- Forearm and hand plate of a typing robot. Datum: elbow centre; x outward, y back, z up.
- Elbow: 22 mm fork slot; two 20 x 32 x 7 bearings with a 5.1 mm ring between their outer races, held by an M3 set screw from the top of the hub.
- A drive link acts at y 53, z 9. Its Ø10.5 sleeve seats at x 0.5, held from outside by an M6 screw; the link runs from x 3 outward.
- Finger knuckles seat at z −31, each on two M2 screws 7 mm apart, centred at (−55.7, −311.1), (−32.7, −311.0), (−6.0, −309.0), (20.5, −307.0), yawed −5°, −3°, 2°, 2°.
- Thumb screws: (−27.2, −255.7), (−22.0, −246.0). Round each finger and thumb screw, a hollow Ø3.5 dowel stands 1 mm into the plate.
- M2 spring posts above: (−31.7, −268.4), (−14.3, −266.0), (2.0, −261.5), (21.0, −259.0); one on the inner side at y −184.5, z −24.
- M2 cable saddles below: x 5.5, y −48 and −174.
- Load: 100 N down at y −290. Low weight matters.
- One a year, indoors.

A joint between forearm and hand would add weight and play, so I mill both from one block of 7075.

The arm is 21 mm wide, half a millimetre clear of the fork on each side. Both bearings go in from the outer face, up to a 1 mm lip, so a single bore keeps them in line. A 20 mm hub radius leaves 4 mm of metal round them.

Between elbow and wrist it is an open trough, 16 mm high, with 2.5 mm walls and a 3 mm floor. At its elbow end the 100 N makes 24 Nm. With a section modulus of about 280 mm³ that is 85 MPa, far below the alloy's yield.

The trough runs out into a 4 mm hand plate, enough for M2 threads. Shallow 3.5 mm seats underneath locate the knuckles.

Behind the elbow, the lever is cut back to x 2 so that the link runs beside it.

The part in CadQuery (millimetres):

```python
"""Forearm left."""

import math
import cadquery as cq

LEAD_IN = 0.5
GRIP = 0.015
PITCH = 0.4  # of an M2
OUT_TOP = 33.5  # the swivel's
OUT_RECESS = 1.5
UPRIGHT_X = 29
UPRIGHT_T = 10
UPRIGHT_FACE = UPRIGHT_X + UPRIGHT_T
ARM_PLANE = UPRIGHT_FACE + OUT_TOP - OUT_RECESS
SLOT_FROM = -9
SLOT_TO = 13
ELBOW_BEARING, BEARING_SUNK, BEARING_LIP = (20, 32, 7), 1, 29  # 6804, pressed up to a lip
LINK_PLANE = 76
SLEEVE_COLLAR, SLEEVE_SUNK = 10.5, 1.5
PIVOT_FACE = LINK_PLANE - 1
FORE_PLANE = ARM_PLANE + (SLOT_FROM + SLOT_TO) / 2
FORE_W, FORE_TOP, FORE_BOTTOM, FORE_HUB_R, FORE_WALL = 21, -19, -35, 20, 2.5
LEVER, LEVER_R, LEVER_FROM = (53, 9), 9, 23
WRIST_Y, WALLS_END, KEEL_END = -220, -250, -238
WALL_CHAMFER, WALL_CHAMFER_Y = 0.7, (-56, WRIST_Y - 6)  # along both edges of each wall's level top
TROUGH_FLOOR, TROUGH_R = -32, 4
PALM_TOP, PALM_T, PALM_R, PALM_ROOT = -27, 4, 4, 6
PALM_UNDER = PALM_TOP - PALM_T
PALM = [(-64, -317), (-30, -317), (35, -312), (20, -232), (0, -224), (-30, -224), (-37, -250), (-62, -304)]
SPARE_TAP = (-28, -243)  # an unused M2 in the left hand plate, beside the thumb's two
FORE_TIES = (-48, -174)
SADDLE_BOLT = 5.5
KNUCKLE_Z = -36
KNUCKLE_BOLTS = [(-3.5, 15), (3.5, 15)]
DOWEL_D = 3.5
DOWEL_SUNK = 1
THUMB_Z = -61
RISER_X = 15
RISER_BOLTS = (14, 25)
SPRING_EYE = (1, 11.2)
SPRING_SPAN = 62
THUMB_SPRING_SPAN = 84
POST_HIGH = 2.1
POST_SPACER = (4, 2.2, 8)  # under the nut of the left thumb's post

# x, y and outward yaw of each knuckle
DIGITS = {
    "index": (-57, -326, -5),
    "middle": (-33.5, -326, -3),
    "ring": (-5.5, -324, 2),
    "little": (21, -322, 2),
    "thumb": (-47, -261, -28),
}
SPRING_WAY = {"index": 24, "middle": 18, "ring": 7, "little": 0}  # of a finger's spring, outward from straight back


def polar(r, angle):
    return r * math.cos(math.radians(angle)), r * math.sin(math.radians(angle))


def spot(name, x, y):
    """A point of the digit's knuckle, seen from above."""
    knuckle_x, knuckle_y, yaw = DIGITS[name]
    place = cq.Location((knuckle_x, knuckle_y, 0), (0, 0, 1), yaw)
    return (place * cq.Location((x, y, 0))).toTuple()[0][:2]


def prism(points, width):
    """A y-z outline, extruded evenly to both sides of the middle plane."""
    return cq.Workplane("YZ", origin=(-width / 2, 0, 0)).polyline(points).close().extrude(width)


def two_discs(a, ra, b, rb, width):
    """Two discs and the straight flanks between them."""
    way = math.degrees(math.atan2(b[1] - a[1], b[0] - a[0]))
    lean = math.degrees(math.acos((ra - rb) / math.dist(a, b)))

    def on(c, r, angle):
        x, y = polar(r, way + angle)
        return c[0] + x, c[1] + y

    return (
        cq.Workplane("YZ", origin=(-width / 2, 0, 0))
        .moveTo(*on(a, ra, lean))
        .threePointArc(on(a, ra, 180), on(a, ra, -lean))
        .lineTo(*on(b, rb, -lean))
        .threePointArc(on(b, rb, 0), on(b, rb, lean))
        .close()
        .extrude(width)
    )


def finger_post(name):
    """The post that the spring's other hook sits on."""
    x, y = spot(name, 0, SPRING_EYE[0])
    rise = PALM_TOP + POST_HIGH - (KNUCKLE_Z + SPRING_EYE[1])
    back, out = polar(math.sqrt(SPRING_SPAN**2 - rise**2), SPRING_WAY[name])
    return x + out, y + back


def thumb_post():
    """The left thumb's post stands out of the forearm's inner wall."""
    eye_x, eye_y = spot("thumb", 0, SPRING_EYE[0])
    high = FORE_TOP - 5
    reach = math.sqrt(THUMB_SPRING_SPAN**2 - (high - THUMB_Z - SPRING_EYE[1]) ** 2)
    x = -FORE_W / 2 - POST_SPACER[2] - POST_HIGH
    return eye_y + math.sqrt(reach**2 - (x - eye_x) ** 2), high


def arm():
    ramp = FORE_HUB_R * math.sqrt(2)
    shoulder = polar(FORE_HUB_R, 135)
    corners = [(0, 0), shoulder, (FORE_TOP - ramp, FORE_TOP), (WRIST_Y, FORE_TOP), (WALLS_END, PALM_TOP), (WALLS_END, PALM_UNDER), (KEEL_END, PALM_UNDER), (KEEL_END + 12, FORE_BOTTOM), (-22, FORE_BOTTOM), polar(FORE_HUB_R, -55)]
    body = prism(corners, FORE_W)
    for corner, r in ((2, 12), (3, 30), (6, 12), (7, 12), (8, 25)):
        body = body.edges("|X").edges(cq.selectors.NearestToPointSelector((0, *corners[corner]))).fillet(r)
    return body.union(two_discs((0, 0), FORE_HUB_R, LEVER, LEVER_R, FORE_W))


def palm():
    root = cq.Workplane("XY", origin=(0, WRIST_Y, PALM_UNDER)).rect(FORE_W, 50).extrude(PALM_T)
    return (
        cq.Workplane("XY", origin=(0, 0, PALM_UNDER))
        .polyline(PALM)
        .close()
        .extrude(PALM_T)
        .edges("|Z")
        .fillet(PALM_R)
        .union(root)
        .edges("|Z")
        .edges(cq.selectors.BoxSelector((-half - 0.01, WALLS_END, PALM_UNDER), (half + 0.01, WRIST_Y + 10, PALM_TOP)))
        .fillet(PALM_ROOT)
    )


TROUGH_LINE = [(-30, 0), (-52, TROUGH_FLOOR), (-196, TROUGH_FLOOR), (-222, PALM_TOP), (WALLS_END - 8, PALM_TOP)]
TROUGH_BLEND = 20


def trough():
    return (
        prism([(TROUGH_LINE[0][0], 20), *TROUGH_LINE, (TROUGH_LINE[-1][0], 20)], FORE_W - 2 * FORE_WALL)
        .edges("|X")
        .filter(lambda e: WALLS_END < e.Center().y < -40)
        .fillet(TROUGH_BLEND)
        .edges()
        .filter(lambda e: abs(e.Center().x) > 1 and e.Center().z < -5 and e.Center().y > WALLS_END - 7)
        .fillet(TROUGH_R)
    )


half = FORE_W / 2
lever = PIVOT_FACE - FORE_PLANE
WALL_EDGES = [way * x for way in (-1, 1) for x in (half + 1, half - FORE_WALL - 1)]  # the chamfer's root, 1 beside each edge
WALL_ROOT = FORE_TOP - WALL_CHAMFER - 1

forearm = arm().union(palm()).cut(trough())

# the walls' chamfers, each with a round run-out towards the elbow
start, end = WALL_CHAMFER_Y
for x in WALL_EDGES:
    groove = (
        cq.Workplane("XZ", origin=(x, start, WALL_ROOT))
        .polyline([(0, 0), (2, 2), (-2, 2)])
        .close()
        .extrude(start - end)
    )
    run_out = (
        cq.Workplane("YZ", origin=(x, start, WALL_ROOT))
        .polyline([(0, 0), (0, 2), (-2, 2)])
        .close()
        .revolve(360, (0, 0), (0, 1))
    )
    forearm = forearm.cut(groove).cut(run_out)

# the lever is thinner than the arm
forearm = forearm.cut(
    cq.Workplane("XY", origin=(lever, LEVER_FROM, -30)).box(half - lever, 70 - LEVER_FROM, 60, centered=False)
)

# M2 taps in the palm, and the dowels' counterbores under it
dowels = [spot(name, *p) for name in SPRING_WAY for p in KNUCKLE_BOLTS] + [spot("thumb", RISER_X, y) for y in RISER_BOLTS]
under = dowels + [finger_post(name) for name in SPRING_WAY] + [SPARE_TAP]
forearm = forearm.cut(
    cq.Workplane("XY", origin=(0, 0, PALM_UNDER)).pushPoints(under).circle(2 / 2).extrude(PALM_T)
).cut(
    cq.Workplane("XY", origin=(0, 0, PALM_UNDER)).pushPoints(dowels).circle(DOWEL_D / 2).extrude(DOWEL_SUNK)
)

# M2 taps in the keel: the one before the trough's floor is blind
tie_depth = TROUGH_FLOOR - FORE_BOTTOM + 1
for y in FORE_TIES:
    if y < TROUGH_LINE[1][0]:
        tap = cq.Workplane("XY", origin=(SADDLE_BOLT, y, FORE_BOTTOM)).circle(2 / 2).extrude(tie_depth)
    else:
        core = 2 / 2 - PITCH / 2
        drilled = tie_depth + 3 * PITCH
        tap = (
            cq.Workplane("XZ", origin=(SADDLE_BOLT, y, FORE_BOTTOM))
            .polyline([(0, 0), (1, 0), (1, tie_depth), (core, tie_depth), (core, drilled), (0, drilled + 0.6 * core)])
            .close()
            .revolve(360, (0, 0), (0, 1))
        )
    forearm = forearm.cut(tap)

# the lever's M6 and the seat of its sleeve's collar
forearm = forearm.cut(
    cq.Workplane("YZ", origin=(lever, 0, 0)).moveTo(*LEVER).circle((SLEEVE_COLLAR + 0.1) / 2).extrude(-SLEEVE_SUNK)
).cut(
    cq.Workplane("YZ", origin=(-half, 0, 0)).moveTo(*LEVER).circle(6 / 2).extrude(half + lever)
)

# the elbow bearing's seat, with a lead-in, and its lip
seat_r = (ELBOW_BEARING[1] - GRIP) / 2
lip_x = BEARING_SUNK - half
forearm = forearm.cut(
    cq.Workplane("XY")
    .polyline([
        (half, 0), (half, seat_r + LEAD_IN), (half - LEAD_IN, seat_r), (lip_x, seat_r),
        (lip_x, BEARING_LIP / 2), (-half, BEARING_LIP / 2), (-half, 0),
    ])
    .close()
    .revolve(360, (0, 0), (1, 0))
)

# M3 tap from the hub's top into the seat
forearm = forearm.cut(cq.Workplane("XY").circle(3 / 2).extrude(FORE_HUB_R + 1))

# M2 tap for the thumb spring's post
forearm = forearm.cut(
    cq.Workplane("YZ", origin=(-half, 0, 0)).moveTo(*thumb_post()).circle(2 / 2).extrude(FORE_WALL)
)

result = forearm
```
